Inside the robot's hose retractor, a carriage grips the hose and a long compression spring pushes it back. At the front end we lack three things: a seat for the spring, a guard between spring and hose, and an end to the stroke before the spring goes solid. I'd like one part for all three.

Datum: the floor of the front cap's pocket, looking back into the tube.
- Pocket: 84.5 mm diameter, 20 mm deep, with a 73 mm hole in its floor. Tube bore beyond it: 84 mm.
- Spring: 80 mm outside, 70.4 mm inside, about 125 mm long when solid. It pushes with 325 N at full stroke.
- Carriage: its front rim, 51 to 67 mm in diameter, rests at 626 mm and must be stopped after 500 mm. The spring bears on a shoulder 14 mm behind this rim.
- Hose: 33 mm, sliding through the middle.

Allow 1,000 N on the stop if the robot pulls on. Dry, dusty, no grease.

Hose and spring both rub on this part without grease, so I turn it from acetal tube.

The stroke fixes its length: 626 − 500 = 126 mm from the pocket floor to the end that the carriage meets. A flange of 83.2 mm, 3 mm thick, drops into the pocket and takes the spring's end. At full stroke the spring still has 137 mm, 12 mm more than its solid length. That is a small reserve, but it keeps the coils from taking the blow.

The barrel is 69 mm outside, 0.7 mm inside the coils all round, so it also guides them. Its bore is 62 mm at the front and 59 mm further in, which leaves the hose 13 mm all round.

The end is bevelled on both edges. The ring that meets the carriage runs from 61 to 67 mm, or 603 mm², so 1,000 N presses it with 1.7 MPa.

The part in FreeCAD (millimetres):

```python
"""Stop sleeve. Seats the spring's front end, keeps the hose off it, and ends the stroke."""

import FreeCAD as App
import Part
from FreeCAD import Vector

SLIDER_D = 83.2
CAP_WELL = 20
STOP_SLEEVE_L = 106 + CAP_WELL
STOP_SLEEVE = [(66, 0), (SLIDER_D, 0), (SLIDER_D, 3), (69, 3), (69, STOP_SLEEVE_L - 1), (67, STOP_SLEEVE_L), (61, STOP_SLEEVE_L), (59, STOP_SLEEVE_L - 1),
               (59, 64), (62, 62), (62, 2)]


def section(steps):
    """Half the section of a turned shape."""
    points = [Vector(d / 2, 0, z) for d, z in steps]
    return Part.Face(Part.makePolygon(points + points[:1]))


result = section(STOP_SLEEVE).revolve(Vector(0, 0, 0), Vector(0, 0, 1), 360)
Part.show(result)
```
